Middle section of a 60 mm square servo motor's frame. Datum: motor axis and front end face; mm.

- Holds a steel stator, 56.10 ± 0.04 across and 49 long, starting 15 behind the datum. Takes 1.53 N·m from it and passes on 60 W, at about 97 °C.
- Front neighbour: spigot 54.97, 5 long. Rear neighbour: spigot 55.97, 5 long, its face at 85.5. Both have O-rings.
- Four M3 screws run the full length at (±26.3, ±16.2). A 2 mm dowel enters each end by 3.5 at (27.8, 11.8).
- M5 cap heads, 8.5 across, pass the corners at (±24.75, ±24.75).
- On the −X side, 72.5 back, a cable box: wires through a 10.5 hole, M2 screws at ±7.25 along and ±7.5 across.
- An M2 guide screw, 58.5 back on that side, enters the stator's notch.
- 20,000 a year.

The section is the same from end to end, so I extrude it in 6063-T6, saw it to 85.5 and bore it. The screw channels and notched corners come with the profile. Four more 3.4 channels at (±16.8, ±26.2) stay empty.

The bore is 55 at the front and 56 H7 from 15 back. The 0.5 step is the stator's stop, and the rear spigot uses the same 56 bore. The fit is 0.03 to 0.14 tight cold, but aluminium outgrows steel by 0.05 at 97 °C, so the stator must be bonded as well as shrunk in.

The wall is 2 at the middle of each flat. At the box screws, 7.5 off the middle, the round bore leaves 3, enough for six turns of M2 thread. The dowel seats are reamed 3.5 deep. Shallow flutes run along two opposite sides, away from the thinnest wall.

CAD program (CadQuery, mm):

```python
"""Housing."""

import cadquery as cq

FRAME = 60
LAND, NOTCH_R, LOBE_R = 40, 4.5, 2.5  # the flat of each side, and the corner notches that clear the mounting screws
FLANGE_L = 9.5
HOUSING_L = 85.5
LEAD = 0.4
LEAD_L = 1
CLEARANCE = {2: 2.4, 3: 3.4, 5: 5.5}
SCREW, SMALL_SCREW, SHORT_L = 3, 2, 6
FRONT_SPIGOT_D = 55
TIE_X = 26.3
TIE_Y = 16.2
DOWEL_X = 27.8
DOWEL_Y = 11.8
DOWEL_D = 2
DOWEL_IN = 3.5
FLUTES, FLUTE_FROM, FLUTE_PITCH, FLUTE_W, FLUTE_DEPTH = 7, 7.9, 1.2, 0.8, 0.3
STATOR_D, STACK_AT = 56, 24.5
GUIDE_SCREW_AT = 68
WIRE_HOLE_D = 10.5
COVER_SCREW_X = 16.8
COVER_SCREW_Y = 26.2
RELIEF = 0.2
POWER_OUTLET_AT = 82
BOX_SCREW_X = 7.25
BOX_SCREW_Y = 7.5


def four(x, y):
    """A point and its mirror images in both axes."""
    return [(x, y), (-x, y), (-x, -y), (x, -y)]


TIE_HOLES = four(TIE_X, TIE_Y)
COVER_HOLES = four(COVER_SCREW_X, COVER_SCREW_Y)
BOX_HOLES = four(BOX_SCREW_X, BOX_SCREW_Y)
DOWEL_HOLE = (DOWEL_X, DOWEL_Y)


def within(contour):
    """The section between a contour and the axis."""
    return cq.Workplane("XZ").polyline([(0, contour[0][1]), *contour, (0, contour[-1][1])]).close()


def side_face(z, height=0):
    """The seat of a cable outlet: X rearward, Z outward."""
    return cq.Plane(origin=(-FRAME / 2 - height, 0, z), xDir=(0, 0, 1), normal=(-1, 0, 0))


def off_diagonal(edge):
    """How far an upright edge is from the diagonals of the frame."""
    return abs(abs(edge.Center().x) - abs(edge.Center().y))


STATOR_SHOULDER = STACK_AT - FLANGE_L
HOUSING_BORE = [
    (STATOR_D / 2 + LEAD, HOUSING_L), (STATOR_D / 2, HOUSING_L - LEAD_L), (STATOR_D / 2, STATOR_SHOULDER + LEAD_L),
    (STATOR_D / 2 + RELIEF, STATOR_SHOULDER + LEAD), (STATOR_D / 2 + RELIEF, STATOR_SHOULDER), (FRONT_SPIGOT_D / 2, STATOR_SHOULDER), (FRONT_SPIGOT_D / 2, 0),
]
HOUSING_MOUTH = [(FRONT_SPIGOT_D / 2 + LEAD, 0), (FRONT_SPIGOT_D / 2, LEAD_L)]
POWER_SEAT = side_face(POWER_OUTLET_AT - FLANGE_L)
GUIDE_SCREW_HOLE = (GUIDE_SCREW_AT - POWER_OUTLET_AT, 0)
DOWEL_PILOT_D, DOWEL_PILOT_DEPTH = DOWEL_D - RELIEF, DOWEL_IN + LEAD_L

flute_r = (FLUTE_W**2 / 4 + FLUTE_DEPTH**2) / (2 * FLUTE_DEPTH)
flutes = [p for k in range(FLUTES) for p in four(FLUTE_FROM + k * FLUTE_PITCH, FRAME / 2 - FLUTE_DEPTH + flute_r)]

# The square with notched corners that flange, housing, shield, gasket and cover share
housing = (
    cq.Workplane("XY")
    .rect(FRAME, LAND)
    .extrude(HOUSING_L)
    .union(cq.Workplane("XY").rect(LAND, FRAME).extrude(HOUSING_L))
)
housing = housing.edges("|Z").filter(lambda e: off_diagonal(e) > LEAD).fillet(LOBE_R)
housing = housing.edges("|Z").filter(lambda e: off_diagonal(e) < LEAD).fillet(NOTCH_R)

housing = (
    housing
    .cut(cq.Workplane("XY").pushPoints(flutes).circle(flute_r).extrude(HOUSING_L))
    .cut(cq.Workplane("XY").pushPoints(TIE_HOLES + COVER_HOLES).circle(CLEARANCE[SCREW] / 2).extrude(HOUSING_L))
    .cut(within(HOUSING_BORE).revolve(360, (0, 0, 0), (0, 1, 0)))
    .cut(within(HOUSING_MOUTH).revolve(360, (0, 0, 0), (0, 1, 0)))
    .cut(cq.Workplane(POWER_SEAT).circle(WIRE_HOLE_D / 2).extrude(-SHORT_L))
    .cut(cq.Workplane(POWER_SEAT).pushPoints([*BOX_HOLES, GUIDE_SCREW_HOLE]).circle(SMALL_SCREW / 2).extrude(-SHORT_L))
)

for z, way in ((0, 1), (HOUSING_L, -1)):  # reamed seats of the dowels
    seat = cq.Workplane("XY", origin=(*DOWEL_HOLE, z))
    housing = (
        housing
        .cut(seat.circle(DOWEL_D / 2).extrude(way * DOWEL_IN))
        .cut(cq.Workplane("XY", origin=(*DOWEL_HOLE, z)).circle(DOWEL_PILOT_D / 2).extrude(way * DOWEL_PILOT_DEPTH))
    )

result = housing
```
